- Two of these hold the fixed end of each drone arm between the frame's plates, 60 mm apart along the arm.
- Datum: the arm's axis, midway between plates that are 46 mm apart.
- The arm's tail is a tube of 35.85 mm outside, bonded in. A set screw from above must fix its angle.
- Each plate brings two M4 screws at 22 mm either side of the axis. They reach 8.5 mm into the block.
- The plates cover 30 mm either side of the axis.
- Worst load: 1.12 kN along the height, from 137 N of thrust 430 mm out.
- 800 a year.

The block is a 6061-T6 plate of 54 x 46 x 10 mm with a 36 mm bore. That leaves 0.15 mm on the diameter for adhesive, and 0.5 mm chamfers let the tail enter without scraping it off.

Between the chamfers 9 mm of bore are left, and 1.12 kN on 36 x 9 mm is 3.5 MPa in the bond. The thickness also leaves 3 mm of metal on each side of an M4 thread.

The four threads go into the top and bottom edges. At 22 mm from the axis they pass beside the bore, with 5 mm of metal between hole and bore at the closest. They are 10 mm deep, more than the screws reach. A fifth hole on top breaks into the bore for the set screw.

Outline and bore are milled in one set-up, so the arm sits true to the plates.

CAD program (CadQuery, mm):

```python
"""Root block. Lies flat here: x across the arm, y up, z along the arm."""

import cadquery as cq

PITCH = {2: 0.4, 3: 0.5, 4: 0.7, 5: 0.8, 6: 1}  # ISO metric coarse
LEAD_IN = 0.5
FRAME_H = 46  # clear between the plates
ROOT_W = 54
ROOT_T = 10
ROOT_SCREW_Y, ROOT_THREAD = 22, 10
TAIL_D = 36


def bore(body, side, points, d, depth):
    return (
        body.faces(side)
        .workplane(centerOption="CenterOfBoundBox")
        .pushPoints(points)
        .hole(d, depth)
    )


def tapped(body, side, points, d, depth):
    """A blind thread, with its tap drill three pitches deeper."""
    body = bore(body, side, points, d, depth)
    return bore(body, side, points, d - PITCH[d], depth + 3 * PITCH[d])


block = (
    cq.Workplane("XY")
    .box(ROOT_W, FRAME_H, ROOT_T)
    .edges("|Z")
    .fillet(1)
    .faces(">Z")
    .workplane(centerOption="CenterOfBoundBox")
    .hole(TAIL_D)
)
block = block.edges("%CIRCLE").filter(lambda e: e.radius() > 2).chamfer(LEAD_IN)

for side in (">Y", "<Y"):
    block = tapped(block, side, [(-ROOT_SCREW_Y, 0), (ROOT_SCREW_Y, 0)], 4, ROOT_THREAD)

block = bore(block, ">Y", [(0, 0)], 4, 8)  # for the set screw that fixes the tail's angle

result = block
```
